The hub of an eight-rotor camera drone has a plate above and a plate below its eight 25 mm booms, 30 mm apart; 300 plates a year. From the hub axis, booms lie at 22.5° and every 45° on. Clamps hold each at radii 62, 141 and 278 mm, with M3 bolts 16 mm and 2.58 mm pegs, a press fit in 2.5 mm holes, 9.5 mm to either side. Each rotor lifts up to 41 N at radius 585 mm.

Both plates take M3 spacers on a 45 mm square, and cable ties near 145 mm ahead of the axis. The upper takes eight dome ribs, 3 × 12 mm, at radius 141 over the booms. The lower takes M3 posts at radius 80 every 45° from 0°, and at ±(63.5, 0) and ±(155, 83), and under each boom a speed controller on M3 screws 200 mm out, 15 left, and 260 out, 15 right. Wires pass through the middle.

The two plates share the boom clamps and differ only in small holes, so I put every hole in both and make one shape. It is routed from 2 mm phenolic laminate.

A disc of 152 mm radius carries the inner posts and the spacers. Eight arms, 44 mm wide, run out to 286 mm, just past the outer clamps. That leaves 307 mm of boom free, so 41 N of lift bends it with 12.6 N m; stopping at the second clamp would leave 444 mm and 18.2 N m. Where arm meets disc, the corner has a 20 mm radius to spread the stress.

The rib slots are 3.3 mm wide and lie between the bolts of the middle clamps, so each rib stands on a clamp. A 30 mm centre hole lets wires through. Windows between the arms and slots along them take out weight where no bolt needs material.

CAD program (build123d, mm):

```python
"""Centre plate. Upper and lower plate alike: a disc with an arm along each boom."""

import math
from build123d import *

PLATE = 2
THICK_PLATE = 3
M3_CLEAR = 3.4
M4_CLEAR = 4.5
CLAMP_BOLT = 16
PEG_Y = 9.5
PEG_HOLE = 2.5
BOOM_ANGLES = [22.5 + 45 * k for k in range(8)]
ROOT_CLAMPS = (62, 141, 278)
HUB_R, ARM_W, ARM_END, HUB_BORE, STACK_PITCH = 152, 44, 286, 30, 45
ESC_R = 230
ESC_SCREWS = [(-30, 15), (30, -15)]
PLATE_TIES, PLATE_TIE_Y, TIE_SPAN = (-15, 0, 15), -145, 15
LEAD_POSTS = [(63.5, 0, 25), (155, 83, 40)]
DOME_R = 147
RIB_W = 12
ISOLATOR_R = 80


def polar(r, angle, side=0):
    """The point r out along a ray, and side to its left."""
    c, s = math.cos(math.radians(angle)), math.sin(math.radians(angle))
    return (r * c - side * s, r * s + side * c)


def clamp_bolts(radii, angles=(0,), side=CLAMP_BOLT):
    return [polar(r, a, s * side) for a in angles for r in radii for s in (-1, 1)]


def clamp_pegs(radii, angles=(0,)):
    return clamp_bolts(radii, angles, PEG_Y)


def outline(points, radius=0, plane=Plane.XY):
    """A closed polygon, its corners rounded."""
    turn = sum(a[0] * b[1] - a[1] * b[0] for a, b in zip(points, points[1:] + points[:1]))
    with BuildSketch(plane) as sketch:
        Polygon(*(points if turn > 0 else points[::-1]), align=None)
        if radius:
            fillet(sketch.vertices(), radius)
    return sketch.sketch


def circles(points, d, plane=Plane.XY):
    with BuildSketch(plane) as sketch:
        with Locations(*points):
            Circle(d / 2)
    return sketch.sketch


CUT = Mode.SUBTRACT
STACK_HOLES = [(x * STACK_PITCH / 2, y * STACK_PITCH / 2) for x in (-1, 1) for y in (-1, 1)]
ISOLATORS = [polar(ISOLATOR_R, 45 * k) for k in range(8)]
LEAD_POST_HOLES = [(s * x, s * y) for s in (1, -1) for x, y, _ in LEAD_POSTS]

with BuildPart() as part:
    with BuildSketch() as star:
        Circle(HUB_R)
        with PolarLocations(ARM_END / 2, 8, BOOM_ANGLES[0]):
            RectangleRounded(ARM_END, ARM_W, 6)
        fillet([v for v in star.vertices() if abs(math.hypot(v.X, v.Y) - HUB_R) < 0.01 and abs(v.Y) > 1], 20)
    extrude(amount=PLATE)
    with BuildSketch():  # lightening windows and cable ways
        Circle(HUB_BORE / 2)
        with PolarLocations(0, 8):
            add(outline([(100, -14), (138, -27), (138, 27), (100, 14)], 6))
        with PolarLocations(215, 8, BOOM_ANGLES[0]):
            SlotOverall(90, 14)
        with PolarLocations(86, 8, BOOM_ANGLES[0]):
            SlotOverall(30, 20)
        with PolarLocations(DOME_R - RIB_W / 2, 8, BOOM_ANGLES[0]):
            SlotCenterToCenter(RIB_W, THICK_PLATE + 0.3)
    extrude(amount=PLATE, mode=CUT)
    esc_holes = [polar(ESC_R + x, a, y) for a in BOOM_ANGLES for x, y in ESC_SCREWS]
    extrude(circles(clamp_bolts(ROOT_CLAMPS, BOOM_ANGLES) + esc_holes + STACK_HOLES + ISOLATORS + LEAD_POST_HOLES, M3_CLEAR), PLATE, mode=CUT)
    extrude(circles(clamp_pegs(ROOT_CLAMPS, BOOM_ANGLES), PEG_HOLE), PLATE, mode=CUT)
    tie_holes = sorted({(x + s * TIE_SPAN / 2, PLATE_TIE_Y) for x in PLATE_TIES for s in (-1, 1)})
    extrude(circles(tie_holes, M4_CLEAR), PLATE, mode=CUT)

result = part.part
```
